The main electronics of a mobile robot sit on one carrier that can be wired on the bench and dropped in. It must also lead the motor drivers' heat into the frame. 300 a year.

Datum: robot centre, on top of the two steel seats; x along, y across.
- Seats: x = ±182 to ±312, with M4 threads at (±197, 0) and (±297, 0). Each has two open windows, 50 × 84, centred at x = ±247, y = ±48.
- Four driver boards: M3 supports at x = ±135.5, ±175.5, ±296.5, each at y = ±9 and ±84. Their heat pads are centred at x = ±236.
- Controller: M3 supports at x = 25 and 115, y = ±35.
- Power units: M4 threads at (−30, ±66) and (−95, ±43).
- Room: 196 wide between beams, x within ±330; a battery lies 4 mm below the seats' level. Two felt strips, 5 thick, 12 along x and 120 across, are stuck under the carrier at (±60, 0) and hold the battery down.
- Dry interior.

The heat decides the material. The driver pads lie partly over the seats' open windows, so heat must run sideways in the sheet before it reaches steel. Aluminium conducts that about three times as well as mild steel, and 2 mm of 5052 does it without much weight, roughly 0.6 kg.

A flat sheet of 620 × 190 mm covers every support and leaves 3 mm to each beam. It needs no bends, since it rests on both seats, and flat it lies close on them. Laser cutting makes the outline and all the holes in one go: 28 of 4.2 mm for pressed-in standoffs, four of 5.4 mm for M4 clinch nuts and four of 4.5 mm for the screws into the seats. The clinch nuts hang 2 mm below the sheet, half of the gap over the battery, and stay 20 mm clear of the felt strips.

The model, in OpenSCAD:

```openscad
// Tray. Carries the electronics, and spreads the drivers' heat into the two steel seats.

$fn = 96;

WHEELBASE = 494;
AXLE_X = WHEELBASE / 2;
CORNERS = [[1, -1], [-1, -1], [-1, 1], [1, 1]];  // front right, rear right, rear left, front left
SIDES = [-1, 1];
PASS_4 = 4.5;    // M4 clearance hole
CLINCH_4 = 5.4;  // hole of an M4 clinch nut
TRAY_L = 620;
TRAY_W = 190;
TRAY_T = 2;
TRAY_R = 4;
TRAY_SCREWS = [for (s = SIDES, x = [AXLE_X - 50, AXLE_X + 50]) [s * x, 0]];
STANDOFF_D = 4.2;
DRIVER_X = 216;
DRIVER_Y = 46.5;
DRIVER_HOLES = [for (x = [-80.5, -40.5, 80.5], s = SIDES) [x, s * 37.5]];
CONTROL_X = 70;
CONTROL_HOLES = [for (c = CORNERS) [c[0] * 45, c[1] * 35]];
BLOCK_X = -30;
BLOCK_SCREW = 66;
CONVERTER_X = -95;
CONVERTER_SCREW = 43;
POWER_SCREWS = [
    for (p = [[BLOCK_X, BLOCK_SCREW], [CONVERTER_X, CONVERTER_SCREW]], s = SIDES)
        [p[0], s * p[1]]
];

STANDOFFS = concat(
    [for (c = CORNERS, h = DRIVER_HOLES) [c[0] * (DRIVER_X + h[0]), c[1] * DRIVER_Y + h[1]]],
    [for (h = CONTROL_HOLES) [CONTROL_X + h[0], h[1]]]
);

module holes(points, d) {
    for (p = points)
        translate(p)
            circle(d = d);
}

module tray() {
    linear_extrude(TRAY_T)
        difference() {
            offset(r = TRAY_R)
                square([TRAY_L - 2 * TRAY_R, TRAY_W - 2 * TRAY_R], center = true);
            holes(STANDOFFS, STANDOFF_D);
            holes(POWER_SCREWS, CLINCH_4);
            holes(TRAY_SCREWS, PASS_4);
        }
}

tray();
```
